A rectangular aluminium tube carries a robot's camera head. One part should close either end of it. Datum is the tube's axis; x is forward.

Each tube end has a seat 174 x 154 mm, 15 mm deep, with 5.5 mm corners. M5 screws enter halfway down it: through both sides at x = -73 and -8, and through the front at y = ±22. At the top, a flange is held by four M6 on a 124 mm square. At the foot, four pillars with 13.8 mm spigots stand at x = ±62, y = ±40, with M8 bolts coming up through them; the spigots may enter 3 mm. A cable coupler hangs below on two M4, at y = ±56, and its plugs need a 98 x 40 mm opening, long side across. A push on the head gives 97 N m at the foot. 200 a year.

One part for both ends doubles the batch, at the price of a few unused holes in each place. It is milled from 15 mm 6061 tooling plate, which fills the seat's depth and leaves room for threads in its edges.

The outline is 173.8 x 153.8 mm, 0.1 mm clear all round, so it drops in and still squares the tube. A 100 x 100 mm window with 15 mm corners passes the cables and leaves a ring at least 26 mm wide.

Sockets of 14 mm, 3 mm deep, locate the pillars. The M8 threads above them have 12 mm of metal, one and a half diameters. The push pulls on each of two bolts with 97 / 0.08 / 2 = 606 N, which is light for them.

Edge threads, M6 and M4 holes are drilled in one jig, so that every plate fits either end.

The model, in build123d:

```python
"""Pedestal plate. Closes the pedestal at the top and at the foot; the origin is at its middle."""

import math
from build123d import *

CROSS_X = (170, -53, -177, -402.5, -632.5)
CROSS_HOLE_Y = 40
EAR = 14
PAN_X = -115
PEDESTAL = (180, 160)
SEAT_WALL = 3
SEAT_R = 5.5
SEAT_PLAY = 0.2
PEDESTAL_PLATE_T = 15
PEDESTAL_WINDOW = (100, 100, 15)
PEDESTAL_SCREW_X = (-73, -8)
PEDESTAL_SCREW_Y = (-22, 22)
PILLAR_HOLE = 14
PILLAR_SOCKET = 3
COUPLER = (98, 40, 20)
BASE_BOLTS = 124
THREAD_DEPTH = {2.5: 6.5, 3: 7, 4: 9.5, 5: 11.5}  # of blind holes
PITCH = {2.5: 0.45, 3: 0.5, 4: 0.7, 5: 0.8, 6: 1, 8: 1.25, 10: 1.5, 16: 2}
DOWN = (0, 0, -1)
AHEAD = (1, 0, 0)
UNDER = (Align.CENTER, Align.CENTER, Align.MAX)
SIDES = (1, -1)


def tan(degrees):
    return math.tan(math.radians(degrees))


def facing(point, way):
    """A place on a face: its z axis is the way out of the material."""
    return Plane(origin=point, z_dir=way).location


def corners(length, width, x=0, y=0):
    return [(x + i * length / 2, y + j * width / 2) for i in SIDES for j in SIDES]


def outline(points):
    """A sketch through (x, y) or (x, y, corner radius) points."""
    flat = [p[:2] for p in points]
    if sum(a[0] * b[1] - b[0] * a[1] for a, b in zip(flat, flat[1:] + flat[:1])) < 0:
        flat.reverse()
    with BuildSketch() as sketch:
        Polygon(*flat)
        for x, y, radius in (p for p in points if len(p) == 3):
            fillet(sketch.vertices().sort_by_distance((x, y, 0))[0], radius)
    return sketch.sketch


def chamfered(profile):
    """The (r, z) corners of a turned profile; a third number breaks that corner."""
    points = []
    for k, p in enumerate(profile):
        here = Vector(p[:2])
        if len(p) == 2:
            points.append(p)
        else:
            points += [tuple(here + (Vector(q[:2]) - here).normalized() * p[2])[:2] for q in (profile[k - 1], profile[(k + 1) % len(profile)])]
    return points


def half_section(profile):
    return Plane.XZ * outline(chamfered(profile))


def plain_hole(d, depth):
    """Sunk from each current location."""
    Cylinder(d / 2, depth, align=UNDER, mode=Mode.SUBTRACT)


def drilled_hole(d, depth):
    """A blind hole that ends in the drill's point."""
    point = d / 2 / tan(59)
    add(Solid.revolve(half_section([(0, 0), (d / 2, 0), (d / 2, -depth), (0, -depth - point)]).face(), 360, Axis.Z), mode=Mode.SUBTRACT)


def tapped_hole(d, depth=None):
    """A blind thread, drilled three pitches deeper."""
    depth = depth or THREAD_DEPTH[d]
    plain_hole(d, depth)
    drilled_hole(round(d - PITCH[d], 1), depth + 3 * PITCH[d])


PILLARS = [(x, side * CROSS_HOLE_Y) for x in CROSS_X[1:3] for side in SIDES]


def pedestal_screws(z, inset=0):
    """Places round the pedestal's wall for the screws of one plate: two on each side, two in front."""
    length, width = PEDESTAL
    sides = [facing((x, side * (width / 2 - inset), z), (0, side, 0)) for side in SIDES for x in PEDESTAL_SCREW_X]
    return sides + [facing((length / 2 - inset, y, z), AHEAD) for y in PEDESTAL_SCREW_Y]


PLATE_INSET = SEAT_WALL + SEAT_PLAY / 2
PEDESTAL_PLATE = PEDESTAL[0] - 2 * PLATE_INSET, PEDESTAL[1] - 2 * PLATE_INSET, SEAT_R
PILLAR_SOCKETS = [(x - PAN_X, y) for x, y in PILLARS]
COUPLER_THREADS = [facing((0, side * (COUPLER[0] + EAR) / 2, -PEDESTAL_PLATE_T / 2), DOWN) for side in SIDES]

with BuildPart() as plate:
    with BuildSketch():
        RectangleRounded(*PEDESTAL_PLATE)
        RectangleRounded(*PEDESTAL_WINDOW, mode=Mode.SUBTRACT)
    extrude(amount=PEDESTAL_PLATE_T / 2, both=True)
    with Locations(*[facing((x, y, -PEDESTAL_PLATE_T / 2), DOWN) for x, y in PILLAR_SOCKETS]):
        plain_hole(PILLAR_HOLE, PILLAR_SOCKET)
        plain_hole(8, PEDESTAL_PLATE_T)  # M8
    with Locations(*corners(BASE_BOLTS, BASE_BOLTS)):
        Hole(6 / 2)  # M6
    with Locations(*pedestal_screws(0, PLATE_INSET)):
        tapped_hole(5)
    with Locations(*COUPLER_THREADS):
        tapped_hole(4)

result = plate.part
```
